- Loose ring that takes the bolts of a vacuum port and can be turned to match any neighbour's holes.
- Datum: its mating face.
- ISO 3669 sets 152 mm outside, 20 mm thickness, 16 holes of 8.4 mm on 130.3 mm, and a 120.6 mm wall round the 120.45 mm gasket.
- It turns on a welded 304L insert 120.3 mm in diameter, whose back lies 12.5 mm behind the datum. The knife edge on the insert must end up 0.65 mm behind the datum.
- Unbolted, it slides back along a 101.6 mm tube, over a welded foot that stands 51.3 mm from the tube's axis, up to a side branch.
- Bolts pull the insert with about 145 kN.
- Helium must get to the gasket when the faces touch.
- In air, baked at 300 °C. Yearly need: 300.

One seat does two jobs: 120.6 mm in diameter, it runs on the insert with 0.3 mm of play, and its front end confines the gasket. It is 12.5 mm deep, held to about 0.05 mm, because that depth places the knife edge.

Behind it remains a shoulder 7.5 mm thick. In shear it carries 145 kN / (π x 120.6 x 7.5) = 51 MPa; bending is estimated at up to 195 MPa against a yield of at least 170 cold but only about 100 at 300 °C. So it may yield locally when bolted, and must be expected to in the bake. It is still to be tested: bolted up, baked at 300 °C and then checked for leaks.

A land of 103 mm rides on the tube. Behind that, the bore opens to 107 mm for 5 mm, which clears the welded foot.

The standard's sizes leave only 0.65 mm between the seat and each bolt hole, so drilling needs care. Two vee grooves in the face let helium in.

I turn the ring on both sides from a 304L blank, the same steel as the insert, so the play survives baking.

The part in build123d (millimetres):

```python
"""Bolt ring CF100. The wall of its seat runs on the insert and confines the gasket; the shoulder pulls the insert."""

from types import SimpleNamespace
from build123d import *

CF100 = SimpleNamespace(
    name="CF100",
    d=152, thick=20, holes=16, hole_d=8.4, bolt_circle=130.3, recess_d=120.6, knife_d=115.3,  # ISO 3669 DN100 CF
    tube_d=101.6, bore=97.4, setback=9,  # setback: from the face to the tube's end
    back_bore=107,  # in the back of the bolt ring
    ring_bore=103,  # the land on which a loose ring rides along the tube
    socket_d=101.9, seat_depth=12.5,  # tube socket, and the ring's seat for its insert
)
RIM_CHAMFER = 0.5
EDGE_BREAK = 0.2
RIM_GROOVE_W = 1
RIM_GROOVE_DEPTH = 0.4
LEAK_GROOVE_DEPTH = 0.8  # 90 degree vee that leads test helium to the gasket
LEAK_RUN_OUT = 0.6  # inward past the seat's wall, so that each groove opens into the seat
BACK_BORE_DEPTH = 5


def bolt_disc(cf):
    """What a fixed flange and a bolt ring share. The face lies on z = 0 and looks up."""
    with BuildPart() as disc:
        with BuildSketch():
            Circle(cf.d / 2)
        extrude(amount=-cf.thick)
        chamfer(disc.edges().filter_by(GeomType.CIRCLE), RIM_CHAMFER)
        with PolarLocations(cf.bolt_circle / 2, cf.holes, start_angle=180 / cf.holes):
            Hole(cf.hole_d / 2)
        chamfer(disc.edges(Select.LAST).filter_by(GeomType.CIRCLE), EDGE_BREAK)
        with BuildSketch(Plane.XZ), Locations((cf.d / 2, -cf.thick / 2)):  # rim groove
            Rectangle(2 * RIM_GROOVE_DEPTH, RIM_GROOVE_W)
        revolve(axis=Axis.Z, mode=Mode.SUBTRACT)
        start = cf.recess_d / 2 - LEAK_RUN_OUT
        with BuildSketch(Plane.YZ.offset(start), Plane.ZY.offset(start)):  # leak grooves, outside the knife edge
            RegularPolygon(LEAK_GROOVE_DEPTH, 4)
        extrude(amount=cf.d / 2, mode=Mode.SUBTRACT)
    return disc.part


cf = CF100

mouths = [(Plane.XY, cf.recess_d, cf.seat_depth), (Plane.YX.offset(cf.thick), cf.back_bore, BACK_BORE_DEPTH)]
with BuildPart() as ring:
    add(bolt_disc(cf))
    Hole(cf.ring_bore / 2)
    for side, d, depth in mouths:
        with Locations(side):  # the seat and the back bore, each with a broken edge
            CounterSinkHole(d / 2, d / 2 + EDGE_BREAK, depth, counter_sink_angle=90)

result = ring.part
```
